An underwater camera housing of 2.5 kg is tilted by hand and then held by two clamp knobs, one on each side, and each clamp needs something between its faces that grips without slipping; 40 a year, in fresh and sea water. On one side is a boss with a flat 32 mm face, on the other a painted plate 35 mm wide; an M8 stud passes through the centre and a 4 mm stop pin, fixed in the boss, stands 10.8 mm from it and runs in a curved slot in the plate. Leave no more than 2 mm between the faces, and hold 1 N m a side with the knob tightened by hand to about 1 N m.

Metal on paint would slip and wear, so I use rubber. NBR stands water and grease, and the washer is simply cut from 1.5 mm sheet.

It is 32 mm across, the full face of the boss, for the largest friction radius. The centre hole is 8.5 mm for the stud. A second hole, 4.4 mm at 10.8 mm radius, goes over the stop pin, so the washer turns with the boss and slides only on the flat plate.

A knob tightened to 1 N m pulls an M8 stud with about 1 / (0.2 x 0.008) = 625 N. With a friction coefficient of 0.5 and a mean radius of 11 mm, that holds about 3.4 N m, three times the need, which leaves room for wet faces. The pressure is about 0.9 MPa, which the rubber bears without squeezing out.

The part in CadQuery (millimetres):

```python
"""Friction washer."""

import cadquery as cq

CLEAR = {1.6: 1.8, 2.5: 2.9, 3: 3.4, 4: 4.5, 6: 6.6, 8: 8.5}  # clearance holes, ISO 273 medium, but for M8, which has 9 there and is closer here
STOP_R, STOP_D = 10.8, 4  # stop pin in a slot under the knob
WASHER_D = 32
WASHER_T = 1.5

washer = (
    cq.Workplane("XY")
    .circle(WASHER_D / 2)
    .circle(CLEAR[8] / 2)
    .moveTo(STOP_R, 0)
    .circle(STOP_D / 2 + 0.2)
    .extrude(WASHER_T)
)

result = washer
```
